During assembly a 300 g motor is stood upright on a plastic roof, and later it is screwed to a lid from above; something must fill the 1.4 mm that is then left between the roof and the motor's tail, without forcing the motor off its seat. Seen from the motor's axis, the tail is a flat boss 17.5 mm across; a locating peg of about 4 mm stands 15 mm out, and two solder tags begin 12 mm out on either side and end 0.9 mm above the roof. The place is dry and warm, the piece must stay put while the motor is lowered, and 30,000 are needed a year.

The gap changes with the tolerances of lid, roof and motor, so the filler has to be soft. A hard spacer would either rattle or lift the motor off its screw face. Self-adhesive foam sheet fits: it stays on the roof while the motor comes down, and a die cuts it in one stroke.

The sheet is 2 mm thick and is squeezed to 1.4 mm, by 30%. That leaves it pressing lightly if the gap grows by a few tenths, and still soft if it shrinks.

The disc is 20 mm across. It carries the whole 17.5 mm boss with 1.25 mm to spare for careless sticking, and its edge stays 2 mm from the solder tags and almost 3 mm from the peg. Being round, it can be stuck down at any angle.

The part in CadQuery (millimetres):

```python
"""Motor pad."""

import cadquery as cq

PAD_T = 2
MOTOR_PAD_D = 20

pad = cq.Workplane("XY").circle(MOTOR_PAD_D / 2).extrude(PAD_T)

result = pad
```
